On top of our shaker sits a plate that passes heat into a thermal adapter with a flat underside. It runs at up to 95 °C, warms by 8 °C a minute from a 100 W heater, and orbits at 99 m/s², so its mass counts. 1,000 a year.

Datum: the plate's middle and underside.

- Heater: a foil of 106 x 65 mm, bonded underneath. Two sensor beads, 3 mm across, stand up 1.8 mm from it at (±25, 0).
- Adapter screw: its M3 thread is in a knurled steel insert, 9.08 mm across, pressed in from below at the middle.
- Four plastic tabs at (±37, ±38.5) hold the plate down. Their heads are 8.5 mm across and 1.3 mm high, undersides at 1.7 mm. The necks below are 7 mm across, with a flat 3 mm from the tab's axis facing the middle.
- A foam seal pushes up under the outer 4 mm.
- Frame round the plate: 118.7 x 77.7 mm inside, corners R4.4.

Adapter and microplate, 125 g, pull sideways with 12 N. Spills and wiping occur.

Heat must spread evenly from the foil to the adapter with little mass, so I mill the plate from 6061-T6 aluminium and anodise it against spills.

- It is 118 x 77 mm with R4 corners, about 0.35 mm clear of the frame on each side. The rim outside the foil rests on the seal.
- At 3 mm thick it weighs about 72 g and stores 72 x 0.9 = 65 J/K. At 8 °C a minute that takes under 9 W of the heater's 100 W.
- The same 3 mm leaves room for the tab heads in seats 1.5 mm deep, over 1.5 mm of metal. Proud heads could lift the adapter off the plate: in seats of just 1.3 mm, with 0.05 mm on the seat's depth and 0.05 mm on the head, a head could stand 0.1 mm proud. The seal lifts the plate 0.2 mm to meet the heads and holds it there, with their tops 0.1 to 0.3 mm below its own.
- Notches 3.1 mm deep in the long edges fit the necks' flats, so the tabs cannot turn.
- The sensor beads sit in blind holes 1.9 mm deep, 1.1 mm below the top. They read the plate, and the top stays closed.
- The middle has a plain 9 mm hole; the insert's 0.08 mm oversize makes the press fit.

The model, in build123d:

```python
"""Heater plate."""

from build123d import *

PLATE_L = 118
PLATE_W = 77
PLATE_T = 3
PLATE_R = 4
TABS = [(i * 37, j * PLATE_W / 2) for i in (-1, 1) for j in (-1, 1)]
TAB_D = 8.5
TAB_SEAT = 1.5  # leaves the seats 0.2 deeper than the heads are high, so that none stands proud
TAB_NECK_D = 7
TAB_FLAT = 3
INSERT_D = 9
THERMISTORS, BEAD_D, BEAD_H = [(-25, 0), (25, 0)], 3, 1.8  # potted in the plate, where the foil has no heating track
UP, CUT = (Align.CENTER, Align.CENTER, Align.MIN), Mode.SUBTRACT


def rounds(points, d, z0, z1, mode=Mode.ADD):
    with Locations(*[(x, y, z0) for x, y in points]):
        Cylinder(d / 2, z1 - z0, align=UP, mode=mode)


def holes(points, d, z0, z1):
    rounds(points, d, z0, z1, CUT)


def block(x0, x1, y0, y1, z0, z1, r=0, mode=Mode.ADD, taper=0):
    """A pad or pocket drawn at z0 and extruded to z1."""
    with BuildSketch(Plane.XY.offset(z0)) as plan:
        with Locations(((x0 + x1) / 2, (y0 + y1) / 2)):
            RectangleRounded(abs(x1 - x0), abs(y1 - y0), r) if r else Rectangle(abs(x1 - x0), abs(y1 - y0))
    with BuildPart() as body:
        extrude(plan.sketch, z1 - z0, taper=taper)
    add(body.part, mode=mode)


def pad(length, width, z0, z1, r=0, mode=Mode.ADD, taper=0, at=(0, 0)):
    block(at[0] - length / 2, at[0] + length / 2, at[1] - width / 2, at[1] + width / 2, z0, z1, r, mode, taper)


with BuildPart() as plate:
    pad(PLATE_L, PLATE_W, 0, PLATE_T, PLATE_R)
    for at in TABS:
        pad(TAB_NECK_D + 0.2, 2 * TAB_FLAT + 0.2, 0, PLATE_T, 1.6, CUT, at=at)
    holes(TABS, TAB_D + 0.4, TAB_SEAT, PLATE_T)
    holes([(0, 0)], INSERT_D, 0, PLATE_T)
    holes(THERMISTORS, BEAD_D + 0.1, 0, BEAD_H + 0.1)

result = plate.part
```
